The upright fin of a small airplane closes like a book round its fittings, and this is the left half, which also takes its share of a 20 N knock when the tail touches grass. From the boom's rear end on its axis, the 8 mm boom comes from the front into an 11.4 mm sleeve reaching from 32 mm ahead to 4 mm behind; a tab 1.5 mm thick and 13 mm wide rises from it on this side of the middle plane, leaning back 28 degrees, and a lead follows the same line to the tailplane's seat, 100 mm up. That seat is a saddle on a post in the right half; its sleeve round the post's top reaches 1.2 mm into this half over the top 10 mm, from 28.1 to 45.2 mm behind the boom's end. The rudder's hinge line leans equally, passes 19 mm behind and 10 mm up, and has hinges with 2 mm legs on the middle plane 24 and 80 mm along it; a servo in the right half reaches 1.4 mm into this one, about 50 mm ahead of that line, and 3,000 halves are needed a year.

Everything inside lies on or near the middle plane, so I part the fin there and mould each fitting's room into the open face. The half is foam and draws straight off sideways.

The blade is up to 8 mm thick in this half at the bottom and 6.5 mm at the top. Below it an oval foot swells to 12 mm round the boom and sleeve, with a 5 mm blend where blade and foot meet. A skid 32.7 mm below the axis meets the grass before the foot does.

One shallow channel, 1.5 mm deep, takes the tab and then runs on to the top for the lead. Half-round grooves, 10.3 mm long, hold the hinges' legs when the halves are glued together. The servo gets a shallow recess, and so does the saddle's sleeve at the top, 1.4 mm deep. A further pocket, 2.8 mm deep, lies higher up.

CAD program (build123d, mm):

```python
"""Left fin. x runs to the left from the middle plane, y aft and z up; the boom's rear end is at (0, 632, 66)."""

import math
from functools import cache
from build123d import *

FOAM_DRAFT = 1.5
SHUT_DRAFT = 3  # on the edges of openings, where the mould's halves shut on each other
GAP = 0.1  # glue line round what is set into foam
PLATE = 1.5
TRAILING_EDGE = 3.2  # foam fills no thinner edge
HINGE_D = 2
HINGE_LEG = 10
HINGE_GAP = 1.2
END_GAP = 1
HINGE_HOLE, HINGE_POINT = HINGE_LEG + 0.3, 0.3 * HINGE_D
RUDDER_HINGES = (24, 80)
SERVO, SERVO_SHAFT, SERVO_LUGS, SERVO_ARM_X = (17.5, 20, 8.3), 5, 27, 21
ARM = 14
ARM_ROOM = 3.5
EYE_D = 1.1
HORN_HIGH, HORN_THICK, HORN_FOOT, HORN_FOOT_HALF, HORN_SOLE = 13.5, 1.4, (6, 20), 5, 1.2
HORN_GRIP, PRONGS, PRONG_WIDE, PRONG_BARB = 3.6, (9, 17), 1.1, 0.35  # two barbed prongs pass through the foam and snap into a back plate
BACK_PLATE = (7, 13, 0.9)
LONG_LINK = 51
BOOM = (8, 6)
BOOM_Z = 66
FIN_ROWS = [(70, 562, 8), (166, 637, 6.5)]
RUDDER_HINGE, RUDDER_SWEEP, RUDDER_CHORD, RUDDER_HALF = (651, 76), 28, 29, 4.4
RUDDER_Z = (75, 157)
RUDDER_HORN = 14.5
FOOT_ROWS = [(548, 7.3, 58.7, 73.3), (565, 9.8, 55.5, 77), (590, 11.8, 53, 80), (620, 12, 53, 80), (650, 9.5, 54, 77), (672, 6.8, 56, 75.6), (688, 4.8, 58, 73)]
FOOT_BLEND = 5
SKID, SKID_HALF = [(556, 62), (556, 57.5), (638, 32.5, 12), (668, 46, 20), (686, 49, 3), (686, 62)], 3.6
POST_AHEAD = (28, 15)
POST_FOOT = 72
TENON_Z, TENON_WALL = 155, 1.2  # the post ends upright, in a closed sleeve of the saddle
SOCKET_D = 11.4
SOCKET_Y = (600, 636)
WEDGE_AHEAD = 8  # the tail sections run straight from this far ahead of their hinges
DOWN = (Align.CENTER, Align.CENTER, Align.MAX)


def corners(points, grow=0):
    """Each corner (u, v, radius) of an outline grown by an amount: where its rounding starts, its middle, where it ends, and its radius (+ turns left)."""
    flat = [Vector(p[0], p[1]) for p in points]
    hand = math.copysign(1, sum(a.cross(b).Z for a, b in zip(flat, flat[1:] + flat[:1])))
    out = []
    for k, here in enumerate(flat):
        come, go = (here - flat[k - 1]).normalized(), (flat[(k + 1) % len(flat)] - here).normalized()
        turn = math.atan2(come.cross(go).Z, come.dot(go))
        way = math.copysign(1, turn)
        here += Vector(come.Y + go.Y, -come.X - go.X) * (hand * grow / (1 + come.dot(go)))
        radius = max(points[k][2] + grow * way * hand, 0.2) if len(points[k]) > 2 else 0
        back = radius * math.tan(abs(turn) / 2)
        out.append((here - come * back, here + (go - come).normalized() * (radius / math.cos(turn / 2) - radius), here + go * back, radius * way))
    return out


def outline(points, grow=0):
    bends, edges = corners(points, grow), []
    for (start, middle, end, radius), after in zip(bends, bends[1:] + bends[:1]):
        if radius:
            edges.append(Edge.make_three_point_arc(start, middle, end))
        if (after[0] - end).length > 1e-6:
            edges.append(Edge.make_line(end, after[0]))
    return Wire(edges)


def rectangle(u0, u1, v0, v1, radius=0):
    return [(u, v, radius) if radius else (u, v) for u, v in ((u0, v0), (u1, v0), (u1, v1), (u0, v1))]


def prism(plane, points, start, end, draft=0, grow=0):
    """An outline drawn at start along the plane's normal and carried to end; it widens by the draft on its way."""
    first = plane.offset(start) * outline(points, grow)
    if not draft:
        return Solid.extrude(Face(first), plane.z_dir * (end - start))
    return Solid.make_loft([first, plane.offset(end) * outline(points, grow + abs(end - start) * math.tan(math.radians(draft)))], ruled=True)


def rod(start, end, d, end_d=None):
    way = Vector(end) - Vector(start)
    place = Plane(start, z_dir=way)
    return Solid.make_cone(d / 2, end_d / 2, way.length, place) if end_d else Solid.make_cylinder(d / 2, way.length, place)


def even(rows, count):
    """Rows at even steps on curves that pass through the given rows and never overshoot them."""
    rates = [[(v - u) / (b[0] - a[0]) for u, v in zip(a, b)] for a, b in zip(rows, rows[1:])]
    slopes = [rates[0], *([2 * p * q / (p + q) if p * q > 0 else 0 for p, q in zip(a, b)] for a, b in zip(rates, rates[1:])), rates[-1]]
    out = []
    for i in range(count):
        at = rows[0][0] + (rows[-1][0] - rows[0][0]) * i / (count - 1)
        k = max(n for n in range(len(rows) - 1) if rows[n][0] <= at)
        h = rows[k + 1][0] - rows[k][0]
        t = (at - rows[k][0]) / h
        out.append([(1 + 2 * t) * (1 - t) ** 2 * a + t * (1 - t) ** 2 * h * p + t * t * (3 - 2 * t) * b + t * t * (t - 1) * h * q for a, b, p, q in zip(rows[k], rows[k + 1], slopes[k], slopes[k + 1])])
    return out


def oval_body(rows, fullness, count=12):
    """A body along y through rows of y, half width, bottom and top; fullness 2 is an ellipse."""
    def swell(v):
        return math.copysign(abs(v) ** (2 / fullness), v)
    turns = [math.radians(15 + 30 * k) for k in range(12)]
    return Solid.make_loft([Wire([Edge.make_spline([(half * swell(math.cos(t)), y, (low + high) / 2 + (high - low) / 2 * swell(math.sin(t))) for t in turns], periodic=True, parameters=list(range(13)))])
                            for y, half, low, high in even(rows, count)])


def hinge_frame(origin, along, up):
    along = Vector(along).normalized()
    return Location(Plane(origin, x_dir=along, z_dir=Vector(up) - along * along.dot(Vector(up))))


class Linkage:
    """Places of hinges, horn, clevises, rod and servo for one control surface. sole: z and slope of the face under the horn; servo_z: height of the servo's shaft."""

    def __init__(self, frame, sole, servo_z, long, hinges, tilt=0, hand=1, case_aft=False):
        self.frame, self.long, self.hand, self.fore = frame, long, hand, -1 if case_aft else 1
        horn = Pos(0, 0, sole[0]) * Rot(sole[1], 0, 0)
        self.eye = (horn * Pos(0, 0, -HORN_HIGH)).position
        rise = self.eye.Z - (servo_z - ARM)
        self.hub = Vector(0, self.eye.Y - math.sqrt(long**2 - rise**2), servo_z)
        self.horn, self.clevis = frame * horn, frame * Pos(self.eye) * Rot(math.degrees(math.asin(rise / long)), 0, 0)
        self.clevises = [self.clevis, self.clevis * Pos(0, -long, 0) * Rot(180, 0, 0)]
        self.back_plate = self.horn * Pos(0, sum(PRONGS) / 2, HORN_GRIP)
        self.hinges = [frame * Pos(x, 0, 0) * Rot(tilt, 0, 0) for x in hinges]
        self.shaft = frame * Pos(self.hub)
        upright = self.shaft * Rot(0, 90 - 90 * hand, 0)
        self.servo, self.arm = upright * Rot(180 * case_aft, 0, 0), upright * Rot(90 - 90 * hand, 0, 0)
        self.axis = tuple((frame * Pos(1, 0, 0)).position - frame.position)

    def servo_angle(self, angle):
        """How far the servo turns to set the surface at an angle."""
        reach = self.eye.rotate(Axis.X, angle) - self.hub
        spread = math.acos((ARM**2 + reach.length**2 - self.long**2) / (2 * ARM * reach.length))
        return math.trunc(10 * (90 + math.degrees(math.atan2(reach.Z, reach.Y) - spread))) / 10

    def servo_pocket(self, deep=20):
        """Room for the servo's case, lugs and arm, open toward the horn's side."""
        tall, long, thick = SERVO
        base, front = -SERVO_ARM_X - GAP, SERVO_SHAFT - long - GAP
        lug, out = base + 12, (SERVO_LUGS - long) / 2 + 0.3
        rear = SERVO_SHAFT + GAP
        shape = [(base, front), (lug, front), (lug, front - out), (lug + 2, front - out), (lug + 2, front), (base + tall + 0.3, front), (base + tall + 0.3, -8), (ARM_ROOM, -8),
                 (ARM_ROOM, rear + out), (lug, rear + out), (lug, rear), (base, rear)]
        return self.shaft * prism(Plane.XY, [(self.hand * u, self.fore * v) for u, v in shape], thick / 2, -deep, FOAM_DRAFT)

    def hinge_holes(self, aft):
        """The holes for the hinges' legs in the surface (1), or in what carries it (-1)."""
        end = aft * HINGE_HOLE
        return [place * (rod((0, 0, 0), (0, end, 0), HINGE_D) + Solid.make_cone(HINGE_D / 2, 0, HINGE_POINT, Plane((0, end, 0), z_dir=(0, aft, 0)))) for place in self.hinges]

    def prong_slot(self):
        return self.horn * prism(Plane.XY, rectangle(-HORN_THICK / 2, HORN_THICK / 2, PRONGS[0] - PRONG_BARB, PRONGS[1] + PRONG_BARB), HORN_GRIP + 0.1, -1, 8, GAP)

    def plate_recess(self):
        wide, long, _ = BACK_PLATE
        return self.back_plate * prism(Plane.XY, rectangle(-wide / 2, wide / 2, -long / 2, long / 2, 1.5), 0, 6, 10, GAP)


HORN_OUTLINE = [(HORN_FOOT[0], -0.5), (HORN_FOOT[1] - 4, -0.5), (1.2, -HORN_HIGH - 2.2, 2), (-3.4, -HORN_HIGH - 2.2, 2), (-1.2, -HORN_HIGH + 3, 2)]


def prong_outline(edge, out):
    catch = HORN_GRIP + BACK_PLATE[2]
    return [(edge + out * u, z) for u, z in ((-PRONG_WIDE, -0.5), (0, -0.5), (0, catch), (PRONG_BARB, catch), (PRONG_BARB, catch + 0.2), (-0.3, catch + 1.2), (-PRONG_WIDE, catch + 1.2))]


def make_horn():
    with BuildPart() as horn:
        with BuildSketch(Plane.YZ):
            add([Face(outline(points)) for points in (HORN_OUTLINE, prong_outline(PRONGS[0], -1), prong_outline(PRONGS[1], 1))])
            with Locations((0, -HORN_HIGH)):
                Circle(EYE_D / 2, mode=Mode.SUBTRACT)
        extrude(amount=HORN_THICK / 2, both=True)
        with Locations((0, sum(HORN_FOOT) / 2, 0)):
            Box(2 * HORN_FOOT_HALF, HORN_FOOT[1] - HORN_FOOT[0], HORN_SOLE, align=DOWN)
    return horn.part


def tail_section(plane, nose, thick, half, chord):
    """A symmetric section about the hinge: a round nose that far ahead, and a straight wedge from before the hinge to the trailing edge."""
    slope, start = (half - TRAILING_EDGE / 2) / chord, -WEDGE_AHEAD
    shoulder = (start, half - slope * start)
    upper = [shoulder, (-0.45 * nose, 0.96 * thick), (-0.7 * nose, thick), (-0.88 * nose, 0.78 * thick), (-0.97 * nose, 0.42 * thick)]
    points = [*upper, (-nose, 0), *((u, -v) for u, v in reversed(upper))]
    front = Edge.make_spline([Vector(p) for p in points], parameters=[0, 1.6, 2.8, 3.8, 4.5, 5.1, 5.7, 6.4, 7.4, 8.6, 10.2])
    wedge = Wire.make_polygon([points[-1], (chord, -TRAILING_EDGE / 2), (chord, TRAILING_EDGE / 2), shoulder], close=False)
    return plane * Wire([front, *wedge.edges()])


SWEEP = math.radians(RUDDER_SWEEP)
RUDDER_WEDGE = math.degrees(math.atan((RUDDER_HALF - TRAILING_EDGE / 2) / RUDDER_CHORD / math.cos(SWEEP)))


def hinge_y(z):
    return RUDDER_HINGE[0] + (z - RUDDER_HINGE[1]) * math.tan(SWEEP)


def on_fin(along, ahead):
    """y and z of a point that far up the rudder's hinge and that far ahead of it."""
    return RUDDER_HINGE[0] + along * math.sin(SWEEP) - ahead * math.cos(SWEEP), RUDDER_HINGE[1] + along * math.cos(SWEEP) + ahead * math.sin(SWEEP)


def fin_band(front, rear, low, high):
    """The outline between two lines ahead of the hinge and two heights."""
    return [(hinge_y(z) - ahead / math.cos(SWEEP), z) for ahead, z in ((front, low), (rear, low), (rear, high), (front, high))]


RUDDER = Linkage(hinge_frame((0, *on_fin(RUDDER_HORN, 0)), (0, -math.sin(SWEEP), -math.cos(SWEEP)), (1, 0, 0)), (-RUDDER_HALF, RUDDER_WEDGE), 1.6 - RUDDER_HALF, LONG_LINK,
                 [RUDDER_HORN - along for along in RUDDER_HINGES], hand=-1, case_aft=True)
FIN_TOP = FIN_ROWS[-1][0]


@cache
def fin_blade():
    return Solid.make_loft([tail_section(Plane((0, hinge_y(z), z), x_dir=(0, 1, 0)), hinge_y(z) - nose, thick, RUDDER_HALF, RUDDER_CHORD) for z, nose, thick in FIN_ROWS], ruled=True)


@cache
def fin_skin():
    with BuildPart() as fin:
        add(fin_blade())
        add(oval_body(FOOT_ROWS, 2))
        fillet(fin.edges(Select.NEW), FOOT_BLEND)
        add(prism(Plane.YZ, SKID, -SKID_HALF, SKID_HALF))
        add(prism(Plane.YZ, fin_band(HINGE_GAP / 2, -80, RUDDER_Z[0] - END_GAP, FIN_TOP + 5), -20, 20), mode=Mode.SUBTRACT)
    return fin.part


POST_BAND = fin_band(*POST_AHEAD, POST_FOOT, TENON_Z)
TENON_Y = (POST_BAND[3][0], POST_BAND[2][0])
RUDDER_LEAD = -9.5
FIN_LEAD = POST_AHEAD[1] - 2.2


def fin_rooms(side):
    """What is moulded into the inner face of the left (1) or right (-1) half."""
    def room(points, deep, grow=0, draft=FOAM_DRAFT):
        return prism(Plane.YZ, points, side * deep, -side, draft, grow)
    return [
        rod((0, FOOT_ROWS[0][0] - 5, BOOM_Z), (0, SOCKET_Y[0], BOOM_Z), BOOM[0] + GAP),
        rod((0, SOCKET_Y[0] - 0.5, BOOM_Z), (0, SOCKET_Y[1] + 0.5, BOOM_Z), SOCKET_D + 2 * GAP),
        room(fin_band(POST_AHEAD[0] + GAP, FIN_LEAD - 2, BOOM_Z, FIN_TOP + 2), PLATE),
        room(rectangle(SOCKET_Y[1] - 1, SOCKET_Y[1] + 11, BOOM_Z - 4, BOOM_Z + 11, 3), 3.5),
        room(rectangle(SOCKET_Y[1] + 4, SOCKET_Y[1] + 30, BOOM_Z - 5, BOOM_Z + 4, 3), 3.6),
        room(rectangle(TENON_Y[0] - TENON_WALL, TENON_Y[1] + TENON_WALL, TENON_Z, FIN_TOP + 2), TENON_WALL + 2 * GAP + PLATE * (side < 0), 2 * GAP),
        *([room([on_fin(RUDDER_LEAD + along, ahead) for along, ahead in ((-3.2, FIN_LEAD), (3.2, FIN_LEAD), (3.2, 55), (-3.2, 55))], 3.4, draft=SHUT_DRAFT)] if side < 0 else []),  # rudder lead and its coupling
        *RUDDER.hinge_holes(-1),
        room([(616, 122, 2), (638, 117, 2), (659, 158, 2), (646, 158, 2)], 2.8),
        RUDDER.servo_pocket(),
    ]


horn = make_horn()
side = 1

with BuildPart() as half:
    add(fin_skin())
    split(bisect_by=Plane.YZ, keep=Keep.TOP if side > 0 else Keep.BOTTOM)
    for room in fin_rooms(side):
        add(room, mode=Mode.SUBTRACT)

result = half.part
```
